A push blade on a small tracked machine scrapes concrete and rubble. Its lower edge needs a replaceable part that takes the wear.

- The blade is 5 mm plate, 1,130 mm wide, with 15 mm corner radii. Above its lower edge the front is flat for 48 mm, then curves.
- Seven M8 countersunk screws at 170 mm pitch, the middle one on the centre line, 18 mm above the blade's lower edge. Their heads are in front and must not catch the rubble.
- The blade itself must stay off the ground.
- At work the front face stands at 75° to the ground, leaning back. Behind the edge nothing may rub.
- Push: 2,400 N, which may all land on 100 mm of the edge.
- Fitters handle it when they change it.
- 50 a year, plus spares.

Abrasion decides the material: wear plate of 450 HB, 8 mm thick, laser-cut and drilled.

The strip is 60 mm high. Of that, 48 mm lies on the blade's flat and 12 mm stands out below. Not all of the 12 mm can wear away: the blade leans back, and its rear corner, 8 + 5 = 13 mm behind the strip's face, hangs 13 × tan 15° = 3.5 mm lower. The blade would touch the ground after 8.5 mm of wear, so the strip is changed when its front is down to 52 mm. It is 1,090 mm long and so ends 20 mm inside each end of the blade, clear of the corner radii.

The overhang is a short cantilever. With the whole push on 100 mm, 2,400 × 12 = 28.8 N m gives 27 MPa where the blade's edge supports it, and the plate is still at full thickness there.

The back is ground at 35° to the face. At work that surface rises from the ground at 40°, so it trails clear. A narrow land is left at the front, so the edge isn't a knife.

The 9 mm holes have 18 mm countersinks that sink the heads. The front face's edges are broken by 0.5 mm for the fitters' hands. So are the edges round the back, with the ends of the ground bevel: left sharp, they can cut whoever holds the loose strip. Of the 2 mm land, the breaks on its two sides leave 1 mm flat. The line where the bevel meets the back is blunt, at 145°, and is only deburred.

CAD program (build123d, mm):

```python
"""Wear strip. Origin on its back at the middle screw, 18 mm above the blade's lower edge; x along the blade, y up it, z out of the front."""

import math
from build123d import *

CLEAR = {3: 3.4, 4: 4.5, 5: 5.5, 6: 6.6, 8: 9, 10: 11, 12: 13.5}  # ISO 273 clearance holes
EDGE_BREAK = 0.5  # on the open cut edges of plates that are too large to tumble
STRIP_L = 1090
STRIP_W = 60
STRIP_T = 8
STRIP_SCREWS = 7
STRIP_STEP = 170
STRIP_SINK = 18
STRIP_LAND, STRIP_BEVEL = 2, 35  # the bevel is on the back, and trails clear of the ground


def polar(radius, degrees):
    return Vector(radius * math.cos(math.radians(degrees)), radius * math.sin(math.radians(degrees)))


def rim(faces):
    """The edges round faces that adjoin each other."""
    edges = [edge for face in faces for edge in face.outer_wire().edges()]
    return [edge for edge in edges if sum(edge.is_same(other) for other in edges) == 1]


def facing(part, way):
    """The faces that look within 60 degrees of a way."""
    return [face for face in part.faces() if face.normal_at().get_angle(Vector(way)) < 60]


STRIP_HOLES = [((k - (STRIP_SCREWS - 1) / 2) * STRIP_STEP, 0) for k in range(STRIP_SCREWS)]


def strip_outline():
    with BuildSketch() as outline:
        RectangleRounded(STRIP_L, STRIP_W, 4)
    return outline.sketch


with BuildPart() as strip:
    extrude(strip_outline(), STRIP_T)
    chamfer(rim(facing(strip, (0, 0, 1))), EDGE_BREAK)
    with BuildSketch(Plane.YZ):
        edge = Vector(-STRIP_W / 2, STRIP_T - STRIP_LAND)
        Polygon(edge, edge - Vector(0, STRIP_W / 2), edge + polar(STRIP_W / 2, -STRIP_BEVEL), align=None)
    extrude(amount=STRIP_L, both=True, mode=Mode.SUBTRACT)
    chamfer(rim(facing(strip, (0, 0, -1))), EDGE_BREAK)  # round back and bevel together; the line between them is blunt
    with Locations(*[(x, y, STRIP_T) for x, y in STRIP_HOLES]):
        CounterSinkHole(CLEAR[8] / 2, STRIP_SINK / 2, counter_sink_angle=90)

result = strip.part
```
